Ten sunk screws round each large seam of a robot arm need a cover that keeps dirt and splashes out of their heads, leaves nothing for a sleeve to catch on, and comes off by hand for repair. It sits on a cylinder 145 mm across and 15 mm wide; at one side a step rises to 147 mm, and at the other the seat ends at the seam, beyond which, in two seams out of three, a housing 149 mm across turns. The screw heads lie 0.3 mm below the seat, oil and grease may reach it, and 15,000 are wanted a year.

Something that must come off by hand and go back without tools should hold by its own stretch. I make it an endless rubber band, in NBR because of the oil and grease.

Its bore is 138 mm on a 145 mm seat. That is 5% of stretch, and with a pull of only about 6 N in the rubber it still comes off by hand. Oil that swells the rubber by 5% in volume makes it 1.6% longer, which leaves some 3% to keep it in place. With a bore of 143.8 mm, and so 0.8% of stretch, it would hang loose after such a swelling. On its seat the band narrows to about 14.4 mm, which still covers the screw heads. The sunk screw heads leave it a smooth seat.

The wall is 2 mm, which brings the stretched band to about 149 mm, level with the turning housing beside it. Over the 147 mm step at its other side it stands 1 mm proud, and a sleeve could catch on a square edge there. Both outer edges are therefore rounded to a radius of 1 mm, so that it can go on either way round.

It is moulded 14.8 mm wide, 0.1 mm short of the seat at each edge, and the 5% of stretch makes that 0.3 mm, so it neither climbs the step nor rubs on the housing that turns.

Pressing it in a shut mould gives a ring without a joint. A glued strip would be cheaper to start, but would open at its joint under constant stretch.

CAD program (build123d, mm):

```python
"""Large seam band."""

import math
from dataclasses import dataclass
from functools import cache
from build123d import *

BAND_STRETCH = 3.5  # off the radius of a rubber band, so that it still grips when oil has swollen it
BAND_EDGE = 1  # radius of its outer edges, which stand over the step beside the seat
BEARING_WALL = 6
GROOVE, GROOVE_DEPTH, LEAD_WINDOW = 12, 2, 8  # the reader's lead passes the gear in a groove that runs out through the mouth, and its plug a window to the port
MOTOR_LEADS = -18
POST = 16
PLATE = 4
BOARD = 1.6
PAD_SEATED = 3
FINGER_TIP = 4.5
BRAKE_RISE = 4


@dataclass(frozen=True)
class Drive:
    """A drive board with its brake."""
    name: str
    r: float
    hole: float
    notch: tuple  # where the wire notch begins, and its width
    screw_r: float
    screw_angles: tuple
    post_r: float
    post_angles: tuple
    star_r: float
    pin_r: float
    pad: tuple  # x, y, length, width of the thermal pad under the power stage
    fuse: int  # amps, in the outlet to the next, thinner trunk
    trunk_r: float
    wrap_r: float
    waist: float  # of the anchor's finger, over its foot
    pegs: tuple = ()  # of the heavy supply sockets
    pin_angle: float = 120

    finger = property(lambda d: d.waist + FINGER_TIP)
    anchor_angle = property(lambda d: sum(d.screw_angles[1:]) / 2)
    anchor_post = property(lambda d: polar(d.screw_r, d.screw_angles[2] - d.anchor_angle))


@dataclass(frozen=True)
class Joint:
    """One size of joint. Its z runs toward the cap and its x toward the side port.
    Housing and cap have their origin where the two axes cross, the pieces inside at the output seam."""
    name: str
    r: float  # barrel
    out: float  # port axis to the output seam
    port: float  # joint axis to the port's end
    band: float
    rim: float  # wall under the band
    mouth: tuple  # height and slant of the cap's seat
    crown: tuple  # cap: height, tilt, rise of the dome, edge radius
    m: int  # thread of the seam, gear and output screws
    screws: tuple  # how many of each
    lengths: tuple  # and how long
    gear: int  # trade size
    gear_r: float
    gear_pcr: float
    ring_r: float
    ring_pcr: float
    pilot_r: float
    gear_top: float
    teeth: float
    roller: float
    brim: float
    end_plate: float
    web: float
    stator_r: float
    gap_r: float
    stack: float
    winding: float
    front: int  # shaft bearing bores
    rear: int
    bore: float
    post_r: float
    post_angles: tuple  # of the cap's screws
    posts: tuple  # the length of the standoff under each
    drive: Drive
    torque: tuple  # motor; joint without end, the lesser of the gear's rating and the motor's at 75%; the controller's limit
    speed: int
    amps: float  # of the motor without end
    spring: tuple  # the brake's: strip, squeeze, newtons
    reader_angle: float  # midway between two gear screws
    window: float  # height of the window for its lead
    cord: float  # of the O-rings that keep the grease in
    seals: tuple  # their bores at the output flange and on both sides of the flexspline's brim
    trunk: float  # across the wires in the shaft
    spout: float  # of their sleeve, beyond the seam
    anchor_rise: float  # their anchor over the board
    guard: float = 0  # a collar that keeps the trunk's slack off the brake star
    flank: tuple = (1, -1.5)  # the cap's wall beyond the barrel's radius, level with the port's axis and at the crown
    notch_r: float = 3.4  # round the cap's screws
    notch_blend: float = 0  # in the inside corners of those notches
    lip: float = 0  # how deep the cap's locating lip enters the housing

    seat_r = property(lambda s: s.r - 2)
    port_r = property(lambda s: s.seat_r - s.rim)
    spigot = property(lambda s: s.band - 1)
    entry_r = property(lambda s: max(s.gear_r, s.port_r) + 0.5)
    pitch_r = property(lambda s: round(s.gear * 1.27, 1))
    cam_r = property(lambda s: s.rear / 2 - 1)
    rotor_r = property(lambda s: s.rear / 2 + 1.5)
    brim_top = property(lambda s: s.gear_top + s.brim)
    web_low = property(lambda s: s.brim_top + s.end_plate)
    rear_top = property(lambda s: s.web_low - 1.5)
    stack_low = property(lambda s: s.web_low + 2 + s.winding)
    stack_top = property(lambda s: s.stack_low + s.stack)
    sleeve_top = property(lambda s: s.stack_top + 2)
    brake_low = property(lambda s: s.sleeve_top + BRAKE_RISE)
    plate_top = property(lambda s: s.sleeve_top + POST + PLATE)
    board_top = property(lambda s: s.plate_top + PAD_SEATED + BOARD)
    tie_level = property(lambda s: s.board_top + s.anchor_rise + s.drive.waist)
    sleeve_pcr = property(lambda s: s.front / 2 + BEARING_WALL + 3.5)
    gear_screws = property(lambda s: circle_of(s.gear_pcr, s.screws[1], s.reader_angle - 180 / s.screws[1]))
    groove_at = property(lambda s: polar(s.gear_r + GROOVE_DEPTH - GROOVE / 2, s.reader_angle))
    groove_top = property(lambda s: s.window + LEAD_WINDOW / 2)  # so the window's drill breaks into an even face
    window_at = property(lambda s: (*polar(s.gear_r + GROOVE_DEPTH / 2, s.reader_angle), s.window))
    notch_at = property(lambda s: polar(s.stator_r - 1, MOTOR_LEADS))
    notch_low = property(lambda s: s.stack_top - 0.5)
    cap_posts = property(lambda s: [(*polar(s.post_r, angle), post) for angle, post in zip(s.post_angles, s.posts)])
    cap_seat = property(lambda s: Plane(Pos(0, 0, s.mouth[0]) * Rot(0, -s.mouth[1], 0)))
    port_end = property(lambda s: Pos(s.port, 0, 0) * Rot(0, 90, 0))


ARM_DRIVE = Drive("Arm", r=50, hole=19, notch=(41, 36), screw_r=44, screw_angles=(80, 195, 290), post_r=47, post_angles=(45, 135, 225, 315), star_r=38, pin_r=34, pad=(-14, -30, 26, 14), fuse=10,
                  trunk_r=2.5, wrap_r=3.5, waist=8, pegs=((33.2, -2.75), (-3.8, 31.25)))
LARGE = Joint("Large", r=74.5, out=81.4, port=94.6, band=15, rim=4, mouth=(50, 18.5), crown=(88, 8.5, 5, 12), m=5, screws=(10, 12, 16), lengths=(12, 50, 16),
              gear=32, gear_r=71, gear_pcr=66, ring_r=55, ring_pcr=50, pilot_r=43, gear_top=40, teeth=14, roller=6, brim=3.5, end_plate=6, web=6.5,
              stator_r=55, gap_r=38, stack=28, winding=6.5, front=30, rear=40, bore=20, post_r=63, post_angles=tuple(range(30, 360, 60)), posts=(55, 45, 35, 35, 45, 55),
              drive=ARM_DRIVE, torque=(3.9, 281, 330), speed=120, amps=14.7, spring=(0.8, 1.2, 930), reader_angle=0, window=22,
              cord=1.5, seals=(88, 118), trunk=4.8, spout=17, anchor_rise=28, flank=(-0.9, -2.4), notch_r=4.2, notch_blend=1, lip=3)


def polar(r, angle):
    return r * math.cos(math.radians(angle)), r * math.sin(math.radians(angle))


def circle_of(r, count, start=0):
    return [polar(r, start + 360 * k / count) for k in range(count)]


class Round(float):
    """The radius of a corner, where a plain number is a chamfer."""


def corner_ends(before, here, after):
    """Where the chamfer or the arc of a corner begins and ends."""
    ways = [(Vector(other[:2]) - Vector(here[:2])).normalized() for other in (before, after)]
    back = here[2] / math.tan(math.radians(ways[0].get_angle(ways[1]) / 2)) if isinstance(here[2], Round) else here[2]
    return [(here[0] + back * way.X, here[1] + back * way.Y) for way in ways]


def neighbours(corners):
    return zip(corners[-1:] + corners[:-1], corners, corners[1:] + corners[:1])


def chamfered(corners):
    """An outline of (r, z) corners; a third number breaks that corner."""
    return [p for before, here, after in neighbours(corners) for p in ([here] if len(here) == 2 else corner_ends(before, here, after))]


def section(corners, at=Location()):
    """The half section of a round piece."""
    rounds = [corner for corner in corners if isinstance(corner[-1], Round)]
    with BuildSketch(Plane(at * Plane.XZ.location)) as half:
        Polygon(*chamfered([corner[:2] if corner in rounds else corner for corner in corners]), align=None)
        for r, z, radius in rounds:
            fillet(half.vertices().sort_by_distance((r, z, 0))[0], radius)
    return half.sketch


def ring_outline(inner, outer, low, high):
    return [(inner, high), (outer, high), (outer, low), (inner, low)]


def turned(corners):
    with BuildPart() as piece:
        revolve(section(corners), Axis.Z)
    return piece.part


@cache
def make_seam_band(s):
    first, *outer, last = ring_outline(s.seat_r - BAND_STRETCH, s.r - BAND_STRETCH, 0.1 - s.band, -0.1)
    return turned([first, *[(*corner, Round(BAND_EDGE)) for corner in outer], last])


result = make_seam_band(LARGE)
```
